- Closes a charging port that looks down from under a pet toy's rim, opens with a fingertip, and stays with the toy.
- Datum: underside of a 2 mm ABS panel, at the port's centre; x along the rim.
- Port: USB-C, mouth 8.34 x 2.56, starting 0.4 above the datum. Its tongue, 6.69 x 0.7, starts 1.7 further in. Panel opening 9.2 x 3.5.
- Anchor: a 3.2 hole through the panel at x -10.5, free above.
- Room: a bowl's rim passes 3 below the panel, 2 mm and more inward of the port's centre line.
- A pet may pull at it with 50 N.
- Crumbs, saliva; 30,000 a year.

Silicone would tear or slip out at 50 N, so the plug is TPU of 90 Shore A: flexible enough to hinge, and much stronger.

The nose is 0.1 mm larger than the port's mouth and goes 2.5 mm in, so it holds by friction. It is hollow, to pass over the tongue. A flap of 11 x 6 x 1.4 mm covers the opening.

At one end a tab slopes down 2.2 mm for a fingertip. It is only 3.4 mm wide, so it passes outside the bowl's rim. It is also the weakest section: about 3.4 x 1.2 mm, or 12 MPa at 50 N.

At the other end a strap, 4.4 mm wide, leads to a 3.2 mm stem. Its barb widens to 4.5 mm above the panel, and a 24° taper leads it in. Whether the barb holds 50 N as the stem stretches must be tested.

The model, in FreeCAD:

```python
"""Port plug. Its nose fills the USB Type-C mouth, and a tab stands off for a fingertip. It is TPU of 90 Shore A, so that strap and barb keep it on the panel when a pet pulls."""

from math import radians, tan
import FreeCAD as App
import Part
from FreeCAD import Vector

WALL = 2.0
USB_MOUTH = (8.34, 2.56)
USB_TONGUE = (6.69, 0.7)
USB_SUNK = 0.4
FLAP_L, FLAP_W, FLAP_T, ANCHOR_X, ANCHOR_D, PULL_L, PULL_W, PULL_DROP = 11, 6, 1.4, -10.5, 3.2, 4, 3.4, 2.2
TETHER_W, BARB_TIP_D, BARB_H, BARB_LEAD = 4.4, 2.2, 2.6, 24


def stud(d, root, tip, x=0, y=0, draft=0):
    """A round boss or core pin between two heights, d across at its tip and wider toward its root."""
    height = abs(tip - root)
    base = Vector(x, y, root)
    axis = Vector(0, 0, 1 if tip > root else -1)
    if draft:
        return Part.makeCone(d / 2 + height * tan(radians(draft)), d / 2, height, base, axis)
    return Part.makeCylinder(d / 2, height, base, axis)


def slot(length, width, height, x=0):
    """A bar with round ends, length overall along X and centred on x, that runs from Z = 0 to height."""
    r = width / 2
    a = length / 2 - r
    outline = Part.Wire([
        Part.LineSegment(Vector(x - a, -r, 0), Vector(x + a, -r, 0)).toShape(),
        Part.Arc(Vector(x + a, -r, 0), Vector(x + a + r, 0, 0), Vector(x + a, r, 0)).toShape(),
        Part.LineSegment(Vector(x + a, r, 0), Vector(x - a, r, 0)).toShape(),
        Part.Arc(Vector(x - a, r, 0), Vector(x - a - r, 0, 0), Vector(x - a, -r, 0)).toShape(),
    ])
    return Part.Face(outline).extrude(Vector(0, 0, height))


edge = FLAP_L / 2
flap = Part.makeBox(FLAP_L, FLAP_W, FLAP_T, Vector(-edge, -FLAP_W / 2, -FLAP_T))
flap = flap.makeFillet(1.2, [e for e in flap.Edges if e.BoundBox.ZLength > FLAP_T / 2])
tether = slot(-ANCHOR_X + TETHER_W, TETHER_W, -FLAP_T, ANCHOR_X / 2)

points = [(edge, 0), (edge, -FLAP_T), (edge + PULL_L, -PULL_DROP - FLAP_T), (edge + PULL_L, -PULL_DROP)]
outline = Part.makePolygon([Vector(x, -PULL_W / 2, z) for x, z in points + points[:1]])
pull = Part.Face(outline).extrude(Vector(0, PULL_W, 0))

nose_h = USB_SUNK + 2.5
nose = slot(USB_MOUTH[0] + 0.1, USB_MOUTH[1] + 0.1, nose_h)
nose = nose.cut(slot(USB_TONGUE[0] + 0.5, USB_TONGUE[1] + 0.6, nose_h))

post = stud(ANCHOR_D, 0, WALL, ANCHOR_X, 0)
barb = stud(BARB_TIP_D, WALL, WALL + BARB_H, ANCHOR_X, 0, draft=BARB_LEAD)

plug = flap.fuse(tether).removeSplitter()
result = plug.multiFuse([pull, nose, post, barb]).removeSplitter()
Part.show(result)
```
